Two toothed belts in the cheek of a sawing robot's wrist need a removable lid that keeps out water and slurry (IP65) and survives knocks from stone chips. The case's rim is an outline of two circles and their tangents, 236 mm across at the bend axis and 130 mm across at a centre 308 mm behind it; its opening is 204 and 102 mm across, it has thirteen M6 threads, 14 mm deep, along the middle of the rim, and a foam gasket 3 mm thick goes between. Shaft ends and belt idlers stand up to 15 mm above the rim, nothing limits the outside height, and 20 lids are made a year.

Parts that stand 15 mm above the rim call for a hollow lid. It is 26 mm high with a 7 mm top, so the room inside is 19 mm deep and clears them by 4 mm.

At 20 a year it is milled from 6061-T6 plate in two set-ups: the hollow side first, then the back with its 10 mm rounded edge. A casting would need a pattern and would still have to be faced. The walls follow the case's rim, 16 mm thick at the wide end and 14 mm at the narrow one, which leaves room for the M6 heads.

The heads sink 12 mm, so M6 × 25 screws reach 11 mm into the case. A rebate 2 mm deep squeezes the foam by a third, and the 1.5 mm land outside it meets the case metal to metal.

The model, in build123d:

```python
"""Belt cover."""

import math
from collections import namedtuple
from build123d import *

GASKET_ROOM = 2
GASKET_LAND = 1.5
PITCH = {3: 0.5, 4: 0.7, 5: 0.8, 6: 1, 8: 1.25, 10: 1.5, 12: 1.75, 16: 2, 20: 2.5, 24: 3}
CLEAR = {3: 3.4, 4: 4.5, 5: 5.5, 6: 6.6, 8: 9, 10: 11, 12: 13.5, 16: 17.5, 20: 22, 24: 26}
A5_LAY_X = -308
BELT_CASE_RIM = 170
BELT_COVER_TOP = 196
BELT_CASE_D = (130, 236)
BELT_ROOM_D = (102, 204)
Holes = namedtuple("Holes", "plane points d depth kind", defaults=("through",))  # through, blind, tap, tap through, tap fine, ream, ream through, counterbore, pointed
WAYS = {"+X": (1, 0, 0), "-X": (-1, 0, 0), "+Y": (0, 1, 0), "-Y": (0, -1, 0), "+Z": (0, 0, 1), "-Z": (0, 0, -1)}
CENTRE = [(0, 0)]


def facing(way, x=0, y=0, z=0):
    return Plane((x, y, z), x_dir=(0, 1, 0) if "X" in way else (1, 0, 0), z_dir=WAYS[way])


def polar(r, angle, about=(0, 0)):
    return about[0] + r * math.cos(math.radians(angle)), about[1] + r * math.sin(math.radians(angle))


def drilled_depth(holes):
    return holes.depth + (3 * PITCH[holes.d] if holes.kind == "tap" else 0)


def chamfered(profile, size):
    """An anticlockwise profile of (radius, z) with its square outside corners broken."""
    out = []
    for a, b, c in zip(profile[-1:] + profile, profile, profile[1:] + profile[:1]):
        u, v = Vector(b) - Vector(a), Vector(c) - Vector(b)
        if size and b[0] > 0 and u.normalized().cross(v.normalized()).Z > 0.99 and min(u.length, v.length) > 2.2 * size:
            out += [tuple(Vector(b) - u.normalized() * size)[:2], tuple(Vector(b) + v.normalized() * size)[:2]]
        else:
            out.append(b)
    return out


def outline(points, plane=Plane.XY):
    """A polygon; a third figure at a corner is its radius."""
    if sum(a[0] * b[1] - a[1] * b[0] for a, b in zip(points, points[1:] + points[:1])) < 0:
        points = points[::-1]
    with BuildSketch(plane) as sketch:
        Polygon(*[p[:2] for p in points], align=None)
        for p in points:
            if len(p) > 2:
                fillet(sketch.vertices().sort_by_distance((p[0], p[1], 0))[0], p[2])
    return sketch.sketch


def pear(a, d_a, b, d_b, plane=Plane.XY):
    """Two circles on the x axis, a before b, and their tangents."""
    angle = 90 + math.degrees(math.asin((d_b - d_a) / 2 / (b - a)))
    with BuildSketch(plane) as sketch:
        with BuildLine():
            front = ThreePointArc(*[polar(d_b / 2, t, (b, 0)) for t in (-angle, 0, angle)])
            rear = ThreePointArc(*[polar(d_a / 2, t, (a, 0)) for t in (angle, 180, -angle)])
            Line(front @ 1, rear @ 0)
            Line(rear @ 1, front @ 0)
        make_face()
    return sketch.sketch


def turned(profile, plane=Plane.XY, lead=0, mode=Mode.ADD):
    section = Plane(plane.origin, x_dir=plane.x_dir, z_dir=-plane.y_dir)
    revolve(outline(chamfered(profile, lead) if lead else profile, section), Axis(plane.origin, plane.z_dir), mode=mode)


def disc(plane, d, height, points=CENTRE, bore=0, taper=0, mode=Mode.ADD):
    with BuildSketch(plane) as sketch:
        with Locations(*points):
            Circle(d / 2)
            if bore:
                Circle(bore / 2, mode=Mode.SUBTRACT)
    extrude(sketch.sketch, height, taper=taper, mode=mode)


def machine(features):
    """Cuts seats and holes. Threads are drawn at their major diameter."""
    for f in features:
        if isinstance(f, Holes) and (f.kind == "pointed" or f.kind == "ream" and f.d > 25):
            turned([(0, -f.depth - 0.3 * f.d), (f.d / 2, -f.depth), (f.d / 2, 1), (0, 1)], f.plane, mode=Mode.SUBTRACT)
        elif isinstance(f, Holes):
            disc(f.plane.offset(0.5), f.d, -f.depth - 0.5, f.points, mode=Mode.SUBTRACT)
            if f.kind == "tap":
                disc(f.plane, f.d - PITCH[f.d], -drilled_depth(f), f.points, mode=Mode.SUBTRACT)
        elif f.length:
            extrude(pear(-f.length / 2, f.d, f.length / 2, f.d, f.plane), f.height, dir=f.plane.z_dir, mode=Mode.SUBTRACT)
        elif f.lead:
            r = f.d / 2
            turned([(0, 0), (r, 0), (r, f.lead - 1), (r + 1.5, f.lead + 0.5), (0, f.lead + 0.5)], f.plane, mode=Mode.SUBTRACT)
        else:
            disc(f.plane, f.d, f.height, mode=Mode.SUBTRACT)


BELT_COVER_SCREWS = [(A5_LAY_X - 58, 0), *[polar(110, a) for a in (-95, -35, 35, 95)], *[(x, s * z) for x, z in ((-290, 62), (-220, 74), (-150, 86), (-80, 98)) for s in (1, -1)]]
BELT_COVER_H, BELT_COVER_SKIN, BELT_COVER_EDGE, BELT_COVER_SINK = BELT_COVER_TOP - BELT_CASE_RIM, 7, 10, 12
BELT_REBATE_D = [d - 2 * GASKET_LAND for d in BELT_CASE_D]
BELT_COVER_CUTS = [Holes(facing("-Z"), BELT_COVER_SCREWS, CLEAR[6], BELT_COVER_H), Holes(facing("+Z", z=BELT_COVER_H), BELT_COVER_SCREWS, 11, BELT_COVER_SINK, "counterbore")]
edge = BELT_COVER_EDGE

with BuildPart() as part:
    extrude(pear(A5_LAY_X, BELT_CASE_D[0], 0, BELT_CASE_D[1]), BELT_COVER_H, dir=(0, 0, 1))
    if edge:
        fillet(part.faces().sort_by(Axis.Z)[-1].edges(), edge)
    extrude(pear(A5_LAY_X, BELT_ROOM_D[0], 0, BELT_ROOM_D[1]), BELT_COVER_H - BELT_COVER_SKIN, dir=(0, 0, 1), mode=Mode.SUBTRACT)
    extrude(pear(A5_LAY_X, BELT_REBATE_D[0], 0, BELT_REBATE_D[1]), GASKET_ROOM, dir=(0, 0, 1), mode=Mode.SUBTRACT)
    machine(BELT_COVER_CUTS)

result = part.part
```
